A benchtop laboratory machine rests on one of these at each end, with up to 500 N on it, and is tied there at bench level to the integration plate of the next instrument. Measured from the end face of the machine's base plate and from the middle of its 191 mm depth, the base has two M5 threads, 12 mm deep: seen from that end, one 32.5 mm in and 40 mm to the right, the other 92.5 mm in and 40 mm to the left, and the opposite end is the same after half a turn. The neighbour's plate is clamped by a bar 92 mm long, 9.6 mm high and 12.5 mm thick, drawn inward by two M4 screws 60 mm apart, and with no neighbour the bar must lie inside the base's end face; 120 feet a year are needed.

The foot has to carry weight and also take a clamp in its edge, so it is a solid plate, 125 x 191 x 11 mm, milled from aluminium 6061-T6 and anodised. The load is light for it: 500 N on some 22,000 mm² is 0.02 MPa.

The outer end has a recess 14 mm deep and 101 mm wide. The 12.5 mm bar disappears in it with 1.5 mm to spare. The cutter leaves 4.2 mm radii in the recess's corners, and the 92.6 mm of straight floor between them still takes the 92 mm bar. At 11 mm high, the foot leaves the 9.6 mm bar 0.7 mm clear of both bench and base. Two M4 threads, 10 mm deep, enter the recess floor at half height, with 3.5 mm of metal above and below.

The M5 heads are sunk 6 mm from below, so they stay off the bench. Turned round, the same part serves the other end. Each short side also has a notch 5 mm wide.

The part in FreeCAD (millimetres):

```python
"""End foot. The origin is the middle of its underside; the end face of the base plate lies at x = 62.5."""

import math
import FreeCAD as App
import Part
from FreeCAD import Vector

FRONT = -126
BACK = 65
FOOT_H = 11
FOOT_L = 125
FOOT_SCREW_Y = 40
FOOT_SCREW_X = 30
RECESS = 14
TIE_SCREW_Y = 30
COARSE = {2: 0.4, 2.5: 0.45, 3: 0.5, 4: 0.7, 5: 0.8, 6: 1}
CLEAR = {2.5: 2.9, 3: 3.4, 4: 4.5, 5: 5.5, 6: 6.6}
CAP = {2: 3.8, 2.5: 4.5, 3: 5.5, 4: 7, 5: 8.5, 6: 10}
DOWN = Vector(0, 0, -1)
RIGHT = Vector(1, 0, 0)


def polygon(corners):
    """An outline; a third number rounds that corner."""
    points = [Vector(c[0], c[1], 0) for c in corners]
    arcs = []
    for i, c in enumerate(corners):
        p = points[i]
        if len(c) < 3:
            arcs.append([p])
            continue
        r = c[2]
        a = (points[i - 1] - p).normalize()
        b = (points[(i + 1) % len(points)] - p).normalize()
        angle = a.getAngle(b) / 2
        inward = (a + b).normalize()
        t = r / math.tan(angle)
        arcs.append([p + a * t, p + inward * (r / math.sin(angle) - r), p + b * t])
    edges = []
    for i, arc in enumerate(arcs):
        edges.append(Part.LineSegment(arcs[i - 1][-1], arc[0]).toShape())
        if len(arc) == 3:
            edges.append(Part.Arc(*arc).toShape())
    return Part.Face(Part.Wire(edges))


def drill(shape, places, way, d, depth):
    """Holes into faces that look along way."""
    for p in places:
        shape = shape.cut(Part.makeCylinder(d / 2, depth, p, way * -1))
    return shape


def tap(shape, places, way, d, depth):
    """A blind thread over its deeper core hole."""
    shape = drill(shape, places, way, d, depth)
    return drill(shape, places, way, d - COARSE[d], depth + 3 * COARSE[d])


def counterbore(shape, places, way, d, depth, sunk):
    """For cap screws whose heads seat at the places."""
    shape = drill(shape, places, way, CLEAR[d], depth)
    return drill(shape, [p + way * sunk for p in places], way, CAP[d] + 1, sunk)


FOOT_SEATS = [Vector(s * FOOT_SCREW_X, s * FOOT_SCREW_Y, 6) for s in (-1, 1)]
TIE_SEATS = [Vector(FOOT_L / 2 - 6, s * TIE_SCREW_Y, FOOT_H / 2) for s in (1, -1)]

x, y = FOOT_L / 2, (BACK - FRONT) / 2
half = [(-x, y, 8), (9, y), (9, y - 12, 2.4), (14, y - 12, 2.4), (14, y), (x, y, 2), (x, 50.5), (x - RECESS, 50.5, 4.2)]
foot = polygon(half + [(a, -b, *r) for a, b, *r in reversed(half)]).extrude(Vector(0, 0, FOOT_H))
foot = counterbore(foot, FOOT_SEATS, DOWN, 5, FOOT_H, 6)
foot = tap(foot, [p + RIGHT * (6 - RECESS) for p in TIE_SEATS], RIGHT, 4, 10)

result = foot
Part.show(result)
```
